Dust must stay out of a robot's base where a removable connector panel closes its rear opening. Measured from the panel's centre, the panel is 2 mm sheet, 134 mm wide and 166 mm high with 4 mm corners; the opening is 100 x 137 mm with 8 mm corners, its centre 2.5 mm lower. Six M4 screws stand at 57 mm to each side, at heights of −62, 0 and +62 mm. The seal between panel and milled casting has to survive repeated opening and traces of oil. Yearly need: 300.

A flat ring of soft closed-cell NBR sponge fits between the two faces. NBR stands the oil, and a flat seal can be lifted off with the panel and used again.

Its outline follows the panel, so no rubber shows beyond the edge, and its opening follows the casting's. That leaves a band 17 mm wide at the sides and top and 12 mm at the bottom. The six 4.5 mm holes lie within the band, with at least 4.75 mm of rubber between each hole and the opening. The screws therefore hold the gasket in place without glue.

The sheet is 1.5 mm thick. Drawn down to 1.25 mm, it is squeezed by 17%, enough to take up small unevenness. Solid NBR of 60 Shore A would need at least 0.6 MPa for that, or 10 N per mm along the 17 mm band. Between screws 114 mm apart, this would bow even a 60 mm wide strip of 2 mm steel, held fast at both ends, by 0.55 mm, and the seal would go slack there. The sponge needs about 0.05 MPa and bows the strip by under 0.05 mm. Nothing else stops the screws, so they are turned in only until the gap is 1.25 mm, and thread lock holds them there.

A knife plotter needs no die for 300 pieces. A laser is ruled out: NBR sponge often contains PVC, which gives off hydrogen chloride when burnt.

CAD program (OpenSCAD, mm):

```openscad
// Panel gasket. Y points up, and the origin lies 4 mm above the panel's centre.

$fn = 96;
eps = 0.5;

clear_m4 = 4.5;  // ISO 273 medium clearance hole

panel_mouth = [33, 170, 50];  // bottom, top, half width
window_z = 108;
panel_bolts = [for (x = [-57, 57], y = [-66, -4, 58]) [x, y]];
panel = [134, 166];
gasket_t = 1.5;
panel_drop = 4;

module rounded_rectangle(size, r) {
    offset(r = r)
        square([size[0] - 2 * r, size[1] - 2 * r], center = true);
}

module gasket_blank() {
    z0 = panel_mouth[0];
    z1 = panel_mouth[1];
    half = panel_mouth[2];

    difference() {
        translate([0, -panel_drop])
            rounded_rectangle(panel, 4);
        translate([0, (z0 + z1) / 2 - window_z])
            rounded_rectangle([2 * half, z1 - z0], 8);
    }
}

difference() {
    linear_extrude(height = gasket_t)
        gasket_blank();
    for (p = panel_bolts)
        translate([p[0], p[1], -eps])
            cylinder(d = clear_m4, h = gasket_t + 2 * eps);
}
```
